This is the insulating wall of a 12 kV vacuum interrupter. It holds the vacuum and keeps the two ends apart electrically. Yearly need: 6,000.

- Datum: lower end face. Metal end cups, 86 mm outside and 1.5 mm thick, are brazed edge-on to both ends, 124 mm apart.
- A floating metal shield must be fixed inside by a step facing down, 64 mm above the datum. Below the step the shield is 68 mm across, above it 76 mm.
- 42 kV at 50 Hz and 75 kV impulse between the ends.
- Pressure inside below 0.01 Pa for the product's life.
- All joints are brazed in a vacuum furnace.
- Afterwards it gets a silicone cushion, 2 mm thick, which takes up the resin's shrinkage, and is cast into resin; the tube's outside may be at most 93 mm across.

Glass would soften in the brazing furnace; alumina does not, and it stays gas-tight. The tube is pressed isostatically, turned to shape before firing, fired, then ground on both ends and in the bore of its inner ledge. The ends and the shield's seat are metallised so that the braze wets them.

It is 90 mm outside and 79 mm inside. The 5.5 mm end face gives the 1.5 mm cup edge room on both sides for a braze fillet. Air pressure stresses the wall by only 0.1 x 45 / 5.5 = 0.8 MPa. Over 124 mm, 75 kV is 0.6 kV/mm.

The shield rests on a ledge that is part of the tube. Two shorter tubes with a metal ring between them would add two vacuum joints. The ledge narrows the bore to 68.6 mm, so the shield's lower part passes through and its step lands on the flat top. The shield has only 0.6 mm of play across, and firing holds the bore to about 1%, or 0.7 mm; so the ledge's bore is ground, to between 68.6 and 68.8 mm. Underneath, the ledge slopes back into the wall over 5 mm.

The part in build123d (millimetres):

```python
"""Envelope."""

import functools
from build123d import *

BOTTLE_FROM = 524
BOTTLE_TO = 680
END_CUP_H = 16
CERAMIC_R, CERAMIC_BORE_R, LEDGE_Z, LEDGE_R, LEDGE_H = 45, 39.5, 604, 34.3, 5
SHIELD_T = 1


def outline(points):
    """A polygon; a corner with a third number is rounded by it."""
    with BuildSketch() as sketch:
        Polygon(*[p[:2] for p in points], align=None)
        for p in points:
            if len(p) > 2:
                fillet(sketch.vertices().sort_by_distance((*p[:2], 0))[0], p[2])
    return sketch.sketch


def section(points, base=0):
    """Half a round piece as (radius, height), to revolve about Z; base is the height of its origin."""
    return Plane.XZ * outline([(p[0], p[1] - base, *p[2:]) for p in points])


@functools.cache
def make_envelope():
    low, high = BOTTLE_FROM + END_CUP_H, BOTTLE_TO - END_CUP_H
    with BuildPart() as envelope:
        revolve(section([(CERAMIC_BORE_R, low), (CERAMIC_R, low), (CERAMIC_R, high), (CERAMIC_BORE_R, high), (CERAMIC_BORE_R, LEDGE_Z), (LEDGE_R, LEDGE_Z, SHIELD_T),
                         (LEDGE_R, LEDGE_Z - LEDGE_H), (CERAMIC_BORE_R, LEDGE_Z - 2 * LEDGE_H)], low), Axis.Z)
    return envelope.part


result = make_envelope()
```
